A robot's tool flange turns in a crossed roller bearing. Something must hold the bearing's inner ring against the flange's shoulder.

- The flange's journal is 30 mm across and ends 3 mm behind the bearing. Those 3 mm are free for a fastening.
- The inner ring's rear face runs from 30 to about 41 mm in diameter.
- The outer ring, which stands still, begins at 44 mm and must not be touched.
- A reducer's thin cup turns with the flange, 4 mm behind the bearing. It is fitted afterwards.
- Clamping force: 8 kN, set at assembly from behind and kept under reversing torque. It must be possible to undo it.
- Grease all round.
- One for each arm, 300 arms a year.

With only 3 mm of journal, separate screws have no room, so the ring is itself a nut: M30 × 0.75, 3 mm thick. The fine pitch gives four turns. The outside is 40 mm, which covers nearly all of the inner ring and stays 2 mm clear of the outer one. It also leaves 1 mm to the cup behind.

A nut this thin tries to dish. The 8 kN acts about 2.5 mm outside the thread, which gives 8,000 × 2.5 / 2π × 6 / (3² × ln(40/30) × 15) = 490 MPa at the bore. Beside the spanner holes only half the width is left: ln(16.25/15) + ln(20/18.75) = 0.145 takes the place of ln(40/30) = 0.288, and the stress doubles to about 980 MPa. Plain C45 would yield, and so would 42CrMo4 bar as usually sold tempered, at 650 to 750 MPa. So it is 42CrMo4 hardened and tempered to 40 HRC before the thread is cut, which yields at about 1,100 MPa.

Four 2.5 mm holes on a 35 mm circle take a pin spanner from behind. They lie midway across the ring, with 1.25 mm of metal on each side. Thread lock keeps the setting. Thread and clamping face are cut in one chucking, so the face pulls up square to the bearing.

The model, in CadQuery:

```python
"""J6 clamp ring. Its rear face is on z = 0; the face that clamps the bearing is on top, at z = 3."""

import cadquery as cq

LEAD = 0.5  # lead-in chamfer

CLAMP_T = 3
ROLLER = (30, 55, 10)
CLAMP_D = 40
CLAMP_SPANNER = (35, 2.5)

result = (
    cq.Workplane("XY")
    .circle(CLAMP_D / 2)
    .extrude(CLAMP_T)
    .faces("<Z").edges().chamfer(LEAD)
    .faces(">Z").edges().chamfer(0.3)
    .faces(">Z").workplane(origin=(0, 0, CLAMP_T))
    .hole(ROLLER[0])
    .polarArray(CLAMP_SPANNER[0] / 2, 0, 360, 4)
    .hole(CLAMP_SPANNER[1])
)
```
